A spring-loaded temperature sensor feels a culture bag through a hole in a heated plate, and a mounting ring must hold the soft seal between them. The aluminium plate is 1.5 mm thick with a 42 mm hole; a 1.5 mm heater mat with a 46 mm hole is bonded beneath it. The seal is a rubber disc 37.8 mm across and 0.5 mm thick, with a 14 mm hole in its middle. Over the hole a steel cap is bonded, 20 mm wide and 1 mm thick, which must touch the bag and move a little with the sensor's 12 mm tip, which presses on it from below. The ring has to keep the plate's heat, up to 60 °C, away from the reading, and the joint tight against spills. 400 are made a year.

Metal would carry the plate's heat straight to the sensor. Polycarbonate conducts poorly, stands 60 °C and bonds well. The ring is round throughout, so I turn it from tube; 400 a year don't need a mould.

A spigot of 41.7 mm centres it in the plate's hole. It is 3 mm long and so shields the sensor past both the plate and the mat. Above, a 50 mm flange laps 4 mm onto the plate for the bond. It is only 1.2 mm high, with a 0.6 mm chamfer where the bag slides over it.

Inside, a 38 mm recess takes the rubber disc on a ledge level with the plate's top. The ledge is 4 mm wide for glue and leaves 30 mm open, so 5 mm of free rubber surrounds the cap. Disc and cap together are 1.5 mm high. The cap stands 0.3 mm above the flange and reaches the bag first.

The part in OpenSCAD (millimetres):

```openscad
// Sensor ring.

$fn = 96;

heat_plate_hole = 42;

ring_bore = 38;
ring_ledge = 30;
ring_flange = [50, 1.2];  // diameter, height
ring_length = 4.2;

module ring_profile() {
    flange = ring_flange[0];
    high = ring_flange[1];
    inside = ring_bore / 2;
    ledge = ring_ledge / 2;
    seat = heat_plate_hole / 2 - 0.15;

    polygon([
        [ledge, high - ring_length],
        [seat, high - ring_length],
        [seat, 0],
        [flange / 2, 0],
        [flange / 2, high / 2],
        [flange / 2 - high / 2, high],
        [inside, high],
        [inside, 0],
        [ledge, 0]
    ]);
}

rotate_extrude() ring_profile();
```
